After punching eight wires into the rear of a network jack, the installer closes it with this part, already threaded on the cable. It must keep the wires down, let him see that each is seated and cut, and come off by hand a few times. Mm: z from the cable's axis, y rearward from the jack's face.
- Two rows of posts, 16.6 wide, z ±4.3 to ±8.6, ending at y 28.4; ribs outside them to y 22.7.
- Wire slots across the rows at x ±2.65 and ±5.75, 0.9 wide, floor y 22.4; wires 1 mm thick, cut ends just outside the rows.
- A metal contact stands mid-row in each slot, z ±6.45.
- Grooves in the middle posts, 2.2 wide, floors at z ±5; pockets in them 0.8 deep, rear edges y 22.
- Cable 6 mm over the jacket.
- Nothing beyond y 35.
- UL 94 V-0; 1,000,000 a year.

Seeing the wires calls for a clear part, so it is moulded in PC V-0 and polished. A plate carries a wall on each side of both rows. At their front edges the walls are 1.0 thick outside and 1.05 inside, and draft thickens them toward the plate.

Sixteen pushers, 0.8 wide, reach into the slots on both sides of every contact. They stop at y 23.5, which leaves 1.1 above the slot's floor for a 1 mm wire. Notches 1.7 wide in the outer walls clear the cut ends and show them.

Two clips run in the grooves, so the cable keeps the middle. Each hook catches by 0.6. With 6.8 from hook to root and 1.25 thickness, the strain is 1.5 x 1.25 x 0.6/6.8² = 2.4 %, acceptable for a few removals. The hooks' backs slope, so a pull frees them. The two notches in the rear edge are open rearward, give a nail nothing to pull on and should be left out; nails start the cap under the corners of the outer walls' front edges, which stand 3.2 behind the base of the posts. Windows through the plate form those backs in a straight pull.

The cable opening is 7.4 x 7, with a lobe on each side.

The part in FreeCAD (millimetres):

```python
"""Cap. Built about the middle of the cable opening."""

import FreeCAD as App
import Part
from FreeCAD import Vector
from math import asin, cos, radians, sin, tan

DRAFT = 0.6
LEAN = tan(radians(DRAFT))
PLAY, SHUT = 0.1, 0.05  # a side: between two mouldings, and where a hook's tip or a mould's blade lies along a wall
TOP = 19.5
POST_Y = 28.4
ROW_IN = 4.3
ROW_OUT = 8.6
SLOT_X = (-5.75, -2.65, 2.65, 5.75)
SEAT_W, SEAT_D, GROOVE_Z = 2.2, 0.8, 5  # grooves and seats of the cap's clips
CAP_T, INNER_T = 1, 1.05
CAP_W, CAP_Y, INNER_Y, CAP_R, NAIL_W, NAIL_Y = 16.4, 22.9, 24, 1.2, 4.4, 28.6
BACK_Y, CREST_Y, CREST_Z, SADDLE_Y, BELLY_Y, BELLY_SAG = 29, 30.2, 5.7, 29.1, 27.4, 0.4
WIRE_D, WIRE_Y, LOBE_W, LOBE_H = 1.7, 23.3, 11.7, 3
CABLE_W, CABLE_H = 7.4, 7  # middle of the cable opening, for a jacket of 6 to 7
PUSHER_W, PUSHER_L, PUSHER_Y = 0.8, 0.7, 23.5  # they end on the wires' insulation
CLIP_W, CLIP_T, CLIP_GAP, CLIP_TIP, CLIP_Y = 2, 1.25, 4, 20.4, 22
CLIP_H, CLIP_BACK, CLIP_LAND, CLIP_Z = 0.7, 0.4, 0.2, GROOVE_Z - PLAY  # the hook, and the face that it stands on


def both_sides(half):
    """A closed outline from its right half."""
    return half + [(-u, v) for u, v in reversed(half)]


def prism(points, along):
    """A polygon extruded along a vector."""
    return Part.Face(Part.makePolygon(points + points[:1])).extrude(along)


def slot(length, width, placement, along):
    """A slot centred on its placement, extruded along a vector."""
    r, u = width / 2, (length - width) / 2
    a, b, c, d = Vector(-u, -r, 0), Vector(u, -r, 0), Vector(u, r, 0), Vector(-u, r, 0)
    outline = [
        Part.LineSegment(a, b),
        Part.Arc(b, Vector(u + r, 0, 0), c),
        Part.LineSegment(c, d),
        Part.Arc(d, Vector(-u - r, 0, 0), a),
    ]
    face = Part.Face(Part.Wire([curve.toShape() for curve in outline]))
    face.Placement = placement
    return face.extrude(along)


def drafted(xs, zs, y0, y1):
    """A rectangle sketched at y0 and extruded with draft to y1."""
    inset = abs(y1 - y0) * LEAN
    wide = (xs[0], xs[1], zs[0], zs[1])
    narrow = (xs[0] + inset, xs[1] - inset, zs[0] + inset, zs[1] - inset)
    front, rear = (wide, narrow) if y1 > y0 else (narrow, wide)
    return Part.makeWedge(
        front[0], min(y0, y1), front[2], rear[2], rear[0],
        front[1], max(y0, y1), front[3], rear[3], rear[1],
    )


def about(size, middle=0):
    """The two limits of a size."""
    return middle - size / 2, middle + size / 2


def make_clip_window():
    """The way of the blade that moulds the back of a clip's hook."""
    return drafted(about(SEAT_W), (CLIP_Z - 2 * SHUT, GROOVE_Z + SEAT_D), CREST_Y + SHUT, CLIP_Y - CLIP_BACK)


def clip_solid(points):
    """A side view of the clip, extruded to its width."""
    return prism([Vector(-CLIP_W / 2, y, z) for y, z in points], Vector(CLIP_W, 0, 0))


window = make_clip_window()
outer, inner, side = ROW_OUT + PLAY, ROW_IN - PLAY, CAP_W / 2
slant = (POST_Y - CAP_Y) * LEAN
belly = (BELLY_Y + BELLY_SAG, inner - INNER_T - slant)
back = (BACK_Y, outer + CAP_T + slant)

# Upper half of the saddled plate, with a wall on each side of the row
belly_r = (BELLY_SAG**2 + belly[1] ** 2) / (2 * BELLY_SAG)  # the arc is upright at z = 0
belly_turn = asin(belly[1] / belly_r) / 2
belly_middle = (BELLY_Y + belly_r * (1 - cos(belly_turn)), belly_r * sin(belly_turn))
saddle = Part.BSplineCurve()
saddle.interpolate(
    Points=[Vector(-side, SADDLE_Y, 0), Vector(-side, CREST_Y, CREST_Z), Vector(-side, *back)],
    InitialTangent=Vector(0, 0, 1),
    FinalTangent=Vector(0, -0.55, 1),
)
walls = Part.makePolygon([Vector(-side, y, z) for y, z in (
    back,
    (POST_Y, back[1]),
    (CAP_Y, outer + CAP_T),
    (CAP_Y, outer),
    (POST_Y, outer - slant),
    (POST_Y, inner + slant),
    (INNER_Y, inner),
    (INNER_Y, inner - INNER_T),
    belly,
)])
belly_arc = Part.Arc(Vector(-side, *belly), Vector(-side, *belly_middle), Vector(-side, BELLY_Y, 0))
middle_line = Part.LineSegment(Vector(-side, BELLY_Y, 0), Vector(-side, SADDLE_Y, 0))
profile = Part.Wire([saddle.toShape()] + walls.Edges + [belly_arc.toShape(), middle_line.toShape()])
cap = Part.Face(profile).extrude(Vector(CAP_W, 0, 0))
corner = Vector(0, POST_Y, outer - slant)
cap = cap.makeFillet(CAP_R, [min(cap.Edges, key=lambda edge: edge.CenterOfMass.distanceToPoint(corner))])
outline = both_sides([(side - slant, CAP_Y), (side, POST_Y), (side, CREST_Y + 1)])
cap = cap.common(prism([Vector(x, y, 0) for x, y in outline], Vector(0, 0, TOP)))

# Wire pushers, one each side of every IDC
for x in SLOT_X:
    cap = cap.fuse(drafted(about(PUSHER_W, x), (ROW_OUT - PUSHER_L, outer + CAP_T / 2), POST_Y, PUSHER_Y))
    cap = cap.fuse(drafted(about(PUSHER_W, x), (inner - INNER_T / 2, ROW_IN + PUSHER_L), POST_Y, PUSHER_Y))

# Notches for the wire ends, and one in the rear edge that gives a nail no hold
for x in SLOT_X:
    placement = App.Placement(Vector(x, WIRE_Y - WIRE_D / 2, ROW_OUT), App.Rotation(Vector(0, 0, 1), 90))
    cap = cap.cut(slot(2 * WIRE_D, WIRE_D, placement, Vector(0, 0, 2 * CAP_T)))
cap = cap.cut(drafted(about(NAIL_W), (outer, TOP), CREST_Y, NAIL_Y))

# Clip in a gap of the inner wall; both faces of its hook slope, so that it pulls off
cap = cap.cut(drafted(about(CLIP_GAP), (0, ROW_IN + 1), CAP_Y, POST_Y))
cap = cap.fuse(clip_solid([
    (CLIP_TIP, CLIP_Z - CLIP_T),
    (POST_Y, CLIP_Z - CLIP_T - (POST_Y - CLIP_TIP) * LEAN),
    (POST_Y, CLIP_Z),
    (CLIP_TIP, CLIP_Z),
]))
cap = cap.cut(window)
crest, slope = (CLIP_Y - CLIP_BACK, CLIP_Z + CLIP_H), CLIP_BACK / (CLIP_H - PLAY)
cap = cap.fuse(clip_solid([
    (CLIP_TIP, CLIP_Z),
    (crest[0] - CLIP_LAND, crest[1]),
    crest,
    (crest[0] + 2 * CLIP_H * slope, CLIP_Z - CLIP_H),
]))
cap = cap.fuse(cap.mirror(Vector(0, 0, 0), Vector(0, 0, 1)))

# Cable opening
placement = App.Placement(Vector(0, CREST_Y, 0), App.Rotation(Vector(1, 0, 0), 90))
for width, height in ((CABLE_W, CABLE_H), (LOBE_W, LOBE_H)):
    cap = cap.cut(slot(width, height, placement, Vector(0, INNER_Y - CREST_Y, 0)))

result = cap.removeSplitter()
Part.show(result)
```
